Please design one stand that suits three optics in our detector's housing: a mirror 3 mm thick, a filter 2 mm thick that light crosses squarely, and a quartz plate 1 mm thick that a beam 6 mm wide, aimed at the middle of its front, crosses at 45°. All are round, 20 mm across, and cemented from the front.

The datum is the point on the milled seat below the middle of the optic's back face. The optic's centre is 33 mm up. The seat runs from 4 mm in front to 18 mm behind and is 30 mm wide, with 7.5 mm corner radii. Two 3 mm dowels stand 3.5 mm proud of it, 9 mm behind the datum and 7.5 mm either side, with an M3 thread midway between them. Foam hangs 54 mm above the seat.

Nothing is adjusted afterwards, so the optic may lean by 0.1° at most. Stray light must be kept down. We build 1,000 detectors a year and need 3,000 stands.

With no adjustment later, the stand itself has to be square. It is milled from 6061-T6 aluminium as one angle, and black anodised against stray light.

The optic lies in a round recess 20.1 mm across and 1 mm deep. That depth takes the thinnest plate flush and still centres the thicker filter and mirror. A 16 mm window behind leaves a rim 2 mm wide to cement to. The 45° beam moves 0.55 mm sideways in the quartz and 3 mm more through the 3 mm of metal behind it. At mid-height that leaves (8 − 3.55) × cos 45° = 3.1 mm on the tighter side of the beam's middle, against the 3 mm needed.

The upright is 24 mm wide and 45 mm high, which leaves about 2 mm of metal round the recess.

The 3 mm foot has two 3.03 mm holes for the dowels. Their play lets the stand turn by 0.03 / 15 = 0.002 rad, or 0.115°, which is more than the 0.1° allowed. So each stand must be pushed back against both dowels while its screw is tightened, which takes up the play. The screw between them only clamps.

The part in FreeCAD (millimetres):

```python
"""Optic bracket. The optic lies in a recess whose floor is x = 0."""

import FreeCAD as App
import Part
from FreeCAD import Vector

X = Vector(1, 0, 0)
Z = Vector(0, 0, 1)
SIDES = (-1, 1)
CLEAR = {3: 3.4, 4: 4.5}  # clearance holes, by thread


def about(middle, size):
    return middle - size / 2, middle + size / 2


SEAT = 7
BEAM = 40
OPTIC_D = 20
MOUNT_X, MOUNT_W, MOUNT_H, MOUNT_T, MOUNT_WINDOW = (-1, 14), 24, BEAM - SEAT + 12, 3, 16
MOUNT_SCREW, MOUNT_PINS, DOWEL_D = (9, 0), [(9, s * 7.5) for s in SIDES], 3


def block(xs, ys, zs):
    size = [b - a for a, b in (xs, ys, zs)]
    return Part.makeBox(*size, Vector(xs[0], ys[0], zs[0]))


def holes(points, along, d, depth):
    return [Part.makeCylinder(d / 2, depth, Vector(*p), along) for p in points]


part = block(MOUNT_X, about(0, MOUNT_W), (0, MOUNT_T))
part = part.fuse(block((MOUNT_X[0], MOUNT_T), about(0, MOUNT_W), (0, MOUNT_H))).removeSplitter()

cuts = holes([(0, 0, BEAM - SEAT)], X * -1, OPTIC_D + 0.1, MOUNT_T)
cuts += holes([(0, 0, BEAM - SEAT)], X, MOUNT_WINDOW, MOUNT_T)
cuts += holes([(*MOUNT_SCREW, 0)], Z, CLEAR[3], MOUNT_T)
cuts += holes([(x, y, 0) for x, y in MOUNT_PINS], Z, DOWEL_D + 0.03, MOUNT_T)
for hole in cuts:
    part = part.cut(hole)

result = part
Part.show(result)
```
